Two joints of a motor's cable elbow must keep out splashed coolant to IP65: its foot on the housing and its face under the power socket. Both faces of the elbow are 41 mm square with M3 screws on a 31.75 mm square, and both joints close to 0.8 mm; a collar 29.2 mm across stands in the middle of the first, and a socket barrel of 31.75 mm passes through the second, whose socket flange is only 39 mm square. With one piece for each joint, 6,000 a year are needed.

The two joints differ in what passes through the middle and in the socket's smaller flange, but one shape can serve both. A 32.4 mm opening clears the 31.75 mm barrel and also the smaller collar, and still leaves 4.3 mm of rubber at the middle of each side. The socket's flange covers 3.3 mm of that, and the outer 1 mm stands out round it unpressed.

I cut it from 1 mm NBR sheet, which bears coolant and oil. Closing to 0.8 mm squeezes it by a fifth. The outline follows the 41 mm faces, with 4 mm corners. The screw holes are 3.2 mm, close round the M3 threads, with 3 mm of rubber left outside them, 2 mm of it under the socket's flange.

The part in FreeCAD (millimetres):

```python
"""Elbow gasket."""

import FreeCAD as App
import Part
from FreeCAD import Vector

GASKET_T = 1
ELBOW_SQUARE = 41
ELBOW_PITCH = 31.75


def corners_of(x, y):
    return [(x, y), (-x, y), (-x, -y), (x, -y)]


ELBOW_SCREWS = corners_of(ELBOW_PITCH / 2, ELBOW_PITCH / 2)
ELBOW_GASKET_BORE, ELBOW_GASKET_HOLE, ELBOW_GASKET_CORNER = 32.4, 3.2, 4

gasket = Part.makeBox(ELBOW_SQUARE, ELBOW_SQUARE, GASKET_T,
                      Vector(-ELBOW_SQUARE / 2, -ELBOW_SQUARE / 2, 0))
upright = [e for e in gasket.Edges if e.BoundBox.ZLength > GASKET_T / 2]
gasket = gasket.makeFillet(ELBOW_GASKET_CORNER, upright)

holes = [Part.makeCylinder(ELBOW_GASKET_BORE / 2, GASKET_T + 2, Vector(0, 0, -1))]
for x, y in ELBOW_SCREWS:
    holes.append(Part.makeCylinder(ELBOW_GASKET_HOLE / 2, GASKET_T + 2, Vector(x, y, -1)))
gasket = gasket.cut(holes)

result = gasket
Part.show(result)
```
